A clear plastic tube hangs under an aircraft's wing and holds a canister that slides out aft. Two hangers, 200 mm apart, join the tube to a plastic pylon. 48 a year.

Datum: the tube's axis, in mm.

- The tube is 124 outside with a 2 wall. The hanger is bonded round it and must keep it round, so that the canister doesn't jam.
- The pylon offers a flat face square to the tube, 28 wide, from 66 above the axis upwards.
- Two tapping screws 2.9 x 16 go in along the tube's direction, 76 above the axis and 7 each side of the middle. Their pilots in the pylon are 11 deep.
- Tube and canister weigh about 2.5 kg, at 3.8 g. Either hanger should bear it all.
- It hangs in the airstream, in rain.

A closed ring keeps the thin tube round and gives the glue a full circle; a half saddle would do neither. The face it screws to is square to the tube, so ring and lug can lie in one plane. That makes the whole part a flat profile, laser-cut from 6061-T6 plate and deburred.

The bore is 124.15, for the glue line, and the outside 136, which leaves 5.9 mm of metal all round. At 2.5 x 9.81 x 3.8 = 93 N that is ample.

The plate is 6 mm thick. It gives the bond width along the tube, and a 16 mm screw then reaches 10 mm into the pylon, inside the 11 mm pilot.

The lug is 28 wide, like the pylon's face, and rises to 83 above the axis. That leaves 7 mm beyond the centres of the two 3.2 mm screw holes. Its outer corners are rounded to 3 mm.

The model, in CadQuery:

```python
"""Pod hanger, about the tube's axis, which is z. The lug points to -y, which is up on the aircraft."""

import cadquery as cq

BOND = 0.15  # room for glue, on the diameter
TAPPING_CLEAR = 3.2
SLEEVE_D = 124
RING_D = 136
RING_THICK = 6
LUG = 76
LUG_SCREW = 7


def window(x0, x1, y0, y1, radius):
    return (
        cq.Workplane("XY")
        .moveTo((x0 + x1) / 2, (y0 + y1) / 2)
        .rect(abs(x1 - x0), y1 - y0)
        .extrude(RING_THICK)
        .edges("|Z")
        .fillet(radius)
    )


lug = window(-14, 14, -LUG - 7, -RING_D / 2 + 4, 3)

ring = (
    cq.Workplane("XY")
    .circle(RING_D / 2)
    .extrude(RING_THICK)
    .union(lug)
    .pushPoints([(LUG_SCREW, -LUG), (-LUG_SCREW, -LUG)])
    .circle(TAPPING_CLEAR / 2)
    .extrude(RING_THICK, combine="cut")
    .moveTo(0, 0)
    .circle((SLEEVE_D + BOND) / 2)
    .extrude(RING_THICK, combine="cut")
)

result = ring
```
